Inside the hollow front column of a robot, this part stiffens the plastic shell that carries a touch screen. Datum: the deck's top and the robot's centre line; y rearward from the robot's axis.

- Deck: M4 threads at x ±32, y -174 and -158.
- Column shell: six bosses end at y -194.5, at x ±35 and heights 176, 346 and 511. A rear cover's seats press from behind at y -192.5, and 3.5 mm screws join all three.
- A pair of wires crosses from back to front on the centre line, near height 28.
- A drip tray stands 0.3 behind the part, from 42 to 64 above the deck, and reaches rearward over the deck's screws.
- A finger pushes the screen rearward with 10 N, up to 770 above the deck. Count on no help from the shell.
- Dry, indoors.
- 800 a year.

The cover and the bosses leave exactly 2 mm between them, so the part is 2 mm sheet, clamped by the same six screws. Steel, laser-cut, folded, welded and zinc plated, suits 800 a year without a tool.

Flat sheet would bend easily over this height. Two lips make it a channel 100 wide and 15 deep, up to 536 above the deck, beyond the top screws. They point forward, away from the rear cover.

A foot folds rearward to the deck's four screws. Folds alone don't make this corner stiff enough. With lips that start 26 above the deck, the web below them and the 19 mm of foot before the first screws are flat sheet, 86 wide. Even without a hole they turn by 7,700 × 45 / (210,000 × 57) = 0.029 rad, which lets the screen give 22 mm under the finger.

So a triangular gusset of 2 mm sheet stands at each side edge of the foot, welded to foot and web before plating. It runs 40 along the foot, past all four screws, and reaches 38 above the deck, 4 under the tray. Its corner is clipped to clear the foot's fold. The lips start 10 above the deck, so the two kinds of fold don't meet, and lip and gusset overlap by 28 in height. Even if the corner had only the 2,900 mm⁴ of the channel at a hole, its 57 mm, from the first screws to the gussets' top, would turn by 7,700 × 57 / (210,000 × 2,900) = 0.00072 rad, or 0.6 mm at the screen. The channel above bends by 10 × (732³ - 234³) / (3 × 210,000 × 3,100) = 1.9 mm more.

The lowest of three 30 mm holes, which passes the wires, leaves 70 mm of the web's width. Just above the gussets the finger's push gives 10 × 732 = 7,320 N mm, and 7,320 / 243 = 30 MPa. The weakest place is the 5 mm of flat web between each lip and its gusset, which hands over half the moment. Over the 28 mm of overlap that takes up to 6 × 3,700 / 28² = 28 N per mm of height, and bends the sheet at about 28 × 2.5 / 0.67 = 105 MPa, under the steel's 235. Lips from 26 would overlap by only 12, and the sheet would yield there.

The part in CadQuery (millimetres):

```python
"""Spine. Here z counts from the floor: the deck's top is at DECK_Z, 314."""

import cadquery as cq

SIDES = (1, -1)
CLEAR = {3: 3.4, 4: 4.5, 5: 5.5, 6: 6.6}  # ISO 273 clearance holes
SLOT_Z = 284
SLOT_H = 26
DECK_T = 4
DECK_Z = SLOT_Z + SLOT_H + DECK_T
SHEET = 2
SPINE_Y, SPINE_W, SPINE_TOP, SPINE_FOOT = -192.5, 100, 850, 46
SPINE_GUSSET = (40, 38, 3)  # length along the foot, height above the deck, and the corner clipped for the fold
SPINE_SCREWS = [(x, y) for x in (-32, 32) for y in (-174, -158)]
COLUMN_SCREWS = [(s * 35, SPINE_Y - SHEET, z) for z in (490, 660, 825) for s in SIDES]

x, y, low = (SPINE_W - SHEET) / 2, SPINE_Y - SHEET / 2, DECK_Z + 2 * SHEET
outer, inner, back = SPINE_W / 2, SPINE_W / 2 - SHEET, SPINE_Y - SHEET
bend = 2 * SHEET  # outside radius of the folds; the inside radius is one thickness

column = (
    cq.Workplane("XY", origin=(0, 0, low + 6))
    .moveTo(-outer, SPINE_Y - 15)
    .lineTo(-outer, SPINE_Y - bend)
    .tangentArcPoint((bend, bend))
    .lineTo(outer - bend, SPINE_Y)
    .tangentArcPoint((bend, -bend))
    .lineTo(outer, SPINE_Y - 15)
    .lineTo(inner, SPINE_Y - 15)
    .lineTo(inner, back - SHEET)
    .tangentArcPoint((-SHEET, SHEET))
    .lineTo(-inner + SHEET, back)
    .tangentArcPoint((-SHEET, -SHEET))
    .lineTo(-inner, SPINE_Y - 15)
    .close()
    .extrude(SPINE_TOP - low - 6)
)

foot = (
    cq.Workplane("YZ")
    .moveTo(back, SPINE_TOP)
    .lineTo(back, DECK_Z + bend)
    .tangentArcPoint((bend, -bend))
    .lineTo(y + SPINE_FOOT, DECK_Z)
    .lineTo(y + SPINE_FOOT, DECK_Z + SHEET)
    .lineTo(SPINE_Y + SHEET, DECK_Z + SHEET)
    .tangentArcPoint((-SHEET, SHEET))
    .lineTo(SPINE_Y, SPINE_TOP)
    .close()
    .extrude(x - 3 * SHEET, both=True)
)
spine = column.union(foot)

run, high, clip = SPINE_GUSSET
for s in SIDES:  # gussets, welded on flush with the foot's side edges
    gusset = (
        cq.Workplane("YZ", origin=(s * (x - 3.5 * SHEET), 0, 0))
        .polyline([
            (SPINE_Y + clip, DECK_Z + SHEET),
            (SPINE_Y + run, DECK_Z + SHEET),
            (SPINE_Y, DECK_Z + high),
            (SPINE_Y, DECK_Z + SHEET + clip),
        ])
        .close()
        .extrude(SHEET / 2, both=True)
    )
    spine = spine.union(gusset)

foot_holes = cq.Workplane("XY").pushPoints(SPINE_SCREWS).circle(CLEAR[4] / 2).extrude(low)
column_holes = (
    cq.Workplane("XZ")
    .pushPoints([(px, pz) for px, _, pz in COLUMN_SCREWS])
    .circle(CLEAR[4] / 2)
    .extrude(250)
)
large_holes = (
    cq.Workplane("XZ")
    .pushPoints([(0, z) for z in (DECK_Z + 28, 580, 740)])
    .circle(30 / 2)
    .extrude(250)
)

result = spine.cut(foot_holes).cut(column_holes).cut(large_holes)
```
